The rear arm of a folding drone turns on a knuckle. This piece is the hinge's lower half: it holds the hinge's steel key still and carries the arm's load into the frame. Datum: the fold axis at the knuckle's underside; x outboard, y aft, z up.

- The axis leans 2.3°, its top 65° aft of outboard.
- Key: 11 mm fore and aft × 7 mm, 1.5 mm corners, tapering 5.2° a side, from 0.15 to 4.45 mm below the knuckle.
- Loads: 1.4 N m about the axis; about 90 N sideways at full thrust.
- Two frame posts at (−10.6, −14.2) and (−10.6, −0.1) end 0.15 mm below the knuckle, each with a 3.2 × 1 mm spigot and a pilot for a 2 mm screw.
- The belly plate's face lies at z −2. It must be located by its pocket, x −5.7 to 5.5, y −7 to 7.4, floor at z −4.75. Inboard of x −0.4 it is also hollow to that depth, from y −17.3 to 2.8, and inboard of x −7.7 down to z −5.1, which leaves room for the screws' heads.
- An M2 screw's tip rises to z −1.9 at (3.3, −9.7).
- The shoulder below ends at x 9.3.
- The frame's side wall comes down to z −2, its outer face at x −7.3. A notch in it, from y −17.4 to 3, opens the way to the posts.

Torque on a short key decides this part. The key's long flats are about 8 mm by 4.3 mm, so 1.4 N m presses them with some 30 MPa at the ends. Glass-filled nylon carries that, and moulding gives the tapered socket directly. The taper lets the socket slide up over the key and end with hardly any play.

The socket needs the key's full depth, but the gap above the belly plate is only about 2 mm. So a block of 11 × 14.2 mm hangs below the thin plate, down to z −4.6. It surrounds the key and at the same time fits the belly plate's pocket with about 0.1 mm a side, which locates that plate.

An inboard tab, about 3 mm thick, takes the two screws. Recesses 0.06 mm larger than the posts' spigots pass torque and shear to the frame, so the screws only clamp. The top face is square to the leaning axis, 0.15 mm clear of the knuckle. A 2.6 mm hole clears the screw's tip.

The part in CadQuery (millimetres):

```python
"""Left rear foot, drawn in the drone's coordinates: the brief's datum lies at (41, 69.5, 36.5), with the axes the same way."""

import math
import cadquery as cq

RIM_Z = 34.5
REAR_FOOT_SCREWS, REAR_FOOT_Z, FOOT_SPIGOT = [(30.4, 55.3), (30.4, 69.4)], (31.9, 33.4), (3.2, 1)
CLEAR = 2.3
COVER_SCREW = (44.3, 59.8)
HINGE, HEADING, SWING, TILT = (41, 69.5, 36.5), -90, 129.5, 2.3
KNUCKLE_PLAY = 0.15
KNUCKLE_TAPER = 5.2
KEY = (11, 7, 4.3)
KEY_R = 1.5


def tan(degrees):
    return math.tan(math.radians(degrees))


def inset(points, by):
    """The counterclockwise polygon with each side moved inward; corner radii follow."""
    corners, out = [cq.Vector(p[0], p[1], 0) for p in points], []
    for k, p in enumerate(points):
        u = (corners[k] - corners[k - 1]).normalized()
        v = (corners[(k + 1) % len(points)] - corners[k]).normalized()
        q = corners[k] + cq.Vector(-u.y - v.y, u.x + v.x, 0) * (by / (1 + u.dot(v)))
        out.append((q.x, q.y, p[2] - by) if len(p) > 2 else (q.x, q.y))
    return out


def outline(points, level):
    """A closed wire at the level, from corners (x, y[, radius])."""
    corners, runs = [cq.Vector(p[0], p[1], 0) for p in points], []
    for k, p in enumerate(points):
        here = corners[k]
        if len(p) < 3:
            runs.append([here])
            continue
        u = (corners[k - 1] - here).normalized()
        v = (corners[(k + 1) % len(points)] - here).normalized()
        half = math.acos(u.dot(v)) / 2
        reach = p[2] / math.tan(half)
        runs.append([here + u * reach, here + (u + v).normalized() * (p[2] / math.sin(half) - p[2]), here + v * reach])

    path = cq.Workplane("XY", origin=(0, 0, level)).moveTo(runs[0][0].x, runs[0][0].y)
    for k, run in enumerate(runs):
        if k:
            path = path.lineTo(run[0].x, run[0].y)
        if len(run) == 3:
            path = path.threePointArc((run[1].x, run[1].y), (run[2].x, run[2].y))
    return path.close().val()


def prism(points, a, b, draft):
    """The outline at a, drawn along z to b and narrowing on the way."""
    end = inset(points, abs(b - a) * tan(draft))
    return cq.Workplane(obj=cq.Solid.makeLoft([outline(points, a), outline(end, b)], True))


def rect(u0, u1, v0, v1, r):
    return [(u0, v0, r), (u1, v0, r), (u1, v1, r), (u0, v1, r)]


def turn(axis, degrees):
    return cq.Location((0, 0, 0), axis, degrees)


def fold_place():
    """The knuckle's place: the fold axis leans, so that the arm's outer end drops as it opens."""
    about = 180 + SWING / 2
    leaning = turn((0, 0, 1), about) * turn((1, 0, 0), TILT) * turn((0, 0, 1), -about)
    return cq.Location(HINGE) * turn((0, 0, 1), HEADING) * leaning


def under_knuckle(z):
    """All that lies below the level z of a left knuckle."""
    below = cq.Workplane("XY").box(90, 90, 30).translate((0, 0, z - 15))
    return cq.Workplane(obj=below.val().moved(fold_place()))


def foot_spigots(play=0):
    """The ends of the two screw posts enter the hinge's foot, and take the detent's torque and the thrust's shear"""
    d, depth = FOOT_SPIGOT
    top, length = HINGE[2] + 2, 6
    r = (d + play) / 2
    below = under_knuckle(-KNUCKLE_PLAY - depth - play)
    return [
        cq.Workplane(
            obj=cq.Solid.makeCone(r, r - length * tan(0.6), length, cq.Vector(x, y, top), cq.Vector(0, 0, -1))
        ).cut(below)
        for x, y in REAR_FOOT_SCREWS
    ]


def key_socket():
    """A taper for the hinge's key: 1.4 N m press the ends of its long flats with some 30 MPa."""
    by = 0.01 + 2 * tan(KNUCKLE_TAPER)
    key = rect(-KEY[0] / 2, KEY[0] / 2, -KEY[1] / 2, KEY[1] / 2, KEY_R)
    socket = prism(inset(key, -by), 2 - KNUCKLE_PLAY, -KNUCKLE_PLAY - KEY[2] - 2, KNUCKLE_TAPER)
    return cq.Workplane(obj=socket.val().moved(fold_place()))


REAR_FOOT_PLAN = [(27.6, 52.3, 1), (34.2, 52.3), (34.2, 46.5, 0.6), (49.3, 55.9, 3.5), (49.3, 77.6, 8), (34.2, 87, 0.6), (34.2, 72.3), (27.6, 72.3, 1)]
REAR_FOOT_TAB, REAR_FOOT_BLOCK = rect(27.8, 38, 52.5, 72.1, 1), rect(35.4, 46.4, 62.6, 76.8, 2.5)


def make_left_rear_foot():
    """The lower ear of a rear hinge. It is screwed to the frame, and its block stands in a pocket of the belly plate, which it locates."""
    holes = cq.Workplane("XY", origin=(0, 0, 30))
    foot = (
        prism(REAR_FOOT_PLAN, RIM_Z, 38, 2)
        .intersect(under_knuckle(-KNUCKLE_PLAY))
        .union(prism(REAR_FOOT_TAB, RIM_Z, REAR_FOOT_Z[1], 2))
        .union(prism(REAR_FOOT_BLOCK, RIM_Z, REAR_FOOT_Z[0], 2))
        .cut(key_socket())
        .cut(holes.pushPoints(REAR_FOOT_SCREWS).circle(CLEAR / 2).extrude(10))
    )
    for spigot in foot_spigots(0.06):
        foot = foot.cut(spigot)
    return foot.cut(cq.Workplane("XY", origin=(0, 0, 30)).pushPoints([COVER_SCREW]).circle(2.6 / 2).extrude(10))


result = make_left_rear_foot()
```
